Service people open our rotary table from below while it hangs on its column. Design the cover they take off; it closes the underside behind a fixed front panel.

From the table's axis and the outer underside: the fixed panel's edge runs straight across 52 in front, then round a tongue 68 wide that ends in a 34 radius about the axis. The tongue's root corners have a 5 radius. Supports with M4 threads for countersunk screws end 2 up, at 66 either side, 42 in front, and at 88 either side, 121 behind. The rear wall's painted outer face is 136.6 behind, with M4 threads 70 either side, 10.5 up; its lower edge is 3 up. Side walls are 206 apart inside. The motor's encoder ends 3 up.

It carries only its own weight and a stray hand. Dry room, IP20. Make 300 a year.

With supports 2 mm up and the encoder 3 mm up, 2 mm sheet fills the height and leaves 1 mm to the encoder. A hard push in the middle can use that up, so nothing may press there when the unit is set down. It is DC01, laser cut, bent once at the rear and zinc plated with black passivation.

The front edge follows the fixed panel with a 0.5 mm gap all along, tongue included, so the cover drops straight down past whatever the tongue holds. At 203 mm wide it has 1.5 mm to each side wall, far too narrow for a finger.

The rear lip is 24 mm high, and its inner face is 0.4 mm off the painted wall, so it doesn't scrape. Two 4.5 mm holes in it take the wall's screws. The four screws underneath are countersunk to lie flush; six screws in all free the cover.

The model, in CadQuery:

```python
"""Hatch."""

import cadquery as cq

CLEARANCE = {3: 3.4, 4: 4.5, 5: 5.5}
BOX_W, BOX_L, BOX_H = 210, 224, 101
FRONT_Y = -85
REAR_Y = FRONT_Y + BOX_L
SHEET, BEND_R = 2, 1
BEND_OUT = BEND_R + SHEET
PANEL_W, LIP = 203, 24
MOUNT_ROWS = 80
MOUNT_EDGE = (BOX_H - MOUNT_ROWS) / 2
LIP_SCREW_X = 70
SINK_D, SINK_HOLE = 8.96, 6.3  # countersink for ISO 10642 M4, with a land left in the sheet
BLOCK_W = 144
CHEEK_W = 12
CHEEK_X = (BLOCK_W - CHEEK_W) / 2
CHEEK_Y, CHEEK_PITCH = -52, 20
CHEEK_DOWELS = [(side * CHEEK_X, CHEEK_Y) for side in (-1, 1)]
CHEEK_SCREWS = [(x, y + way * CHEEK_PITCH / 2) for x, y in CHEEK_DOWELS for way in (-1, 1)]
PILLAR_X = 88
PILLAR_Y = 121
PILLARS = [(side * PILLAR_X, PILLAR_Y) for side in (-1, 1)]
SEAM_Y, SEAM_GAP, SEAM_CORNER, TONGUE_R = CHEEK_Y, 0.5, 5, 34  # the hatch meets the fixed panel here, round its tongue
HATCH_SCREWS = [(x, y) for x, y in CHEEK_SCREWS if y > SEAM_Y] + PILLARS


def panel_blank():
    """A panel with its outer face on z = 0 and a lip at the rear end toward +z."""
    inner_rear, bend_y = REAR_Y - SHEET, REAR_Y - BEND_OUT
    return (
        cq.Workplane("YZ")
        .moveTo(FRONT_Y, 0)
        .lineTo(bend_y, 0)
        .tangentArcPoint((REAR_Y, BEND_OUT), relative=False)
        .lineTo(REAR_Y, LIP)
        .lineTo(inner_rear, LIP)
        .lineTo(inner_rear, BEND_OUT)
        .tangentArcPoint((bend_y, SHEET), relative=False)
        .lineTo(FRONT_Y, SHEET)
        .close()
        .extrude(PANEL_W / 2, both=True)
        .copyWorkplane(cq.Workplane("ZX", origin=(0, REAR_Y, 0)))
        .pushPoints([(MOUNT_EDGE, side * LIP_SCREW_X) for side in (-1, 1)])
        .hole(CLEARANCE[4], SHEET)
    )


def ahead_of_seam(gap=0):
    """The part of the underside that stays when the hatch comes off."""
    radius = TONGUE_R + gap
    corner = SEAM_CORNER - gap
    seam = SEAM_Y + gap
    return (
        cq.Workplane("XY")
        .moveTo(-BOX_W / 2, seam - BOX_L)
        .lineTo(-BOX_W / 2, seam)
        .lineTo(-radius - corner, seam)
        .tangentArcPoint((-radius, seam + corner), relative=False)
        .lineTo(-radius, 0)
        .threePointArc((0, radius), (radius, 0))
        .lineTo(radius, seam + corner)
        .tangentArcPoint((radius + corner, seam), relative=False)
        .lineTo(BOX_W / 2, seam)
        .lineTo(BOX_W / 2, seam - BOX_L)
        .close()
        .extrude(LIP)
    )


# Opens gears, motor, sensor and board from below while the unit is on its machine
hatch = (
    panel_blank()
    .cut(ahead_of_seam(SEAM_GAP))
    .copyWorkplane(cq.Workplane("YX"))
    .pushPoints([(y, x) for x, y in HATCH_SCREWS])
    .cskHole(SINK_HOLE, SINK_D, 90, SHEET)
)

result = hatch
```
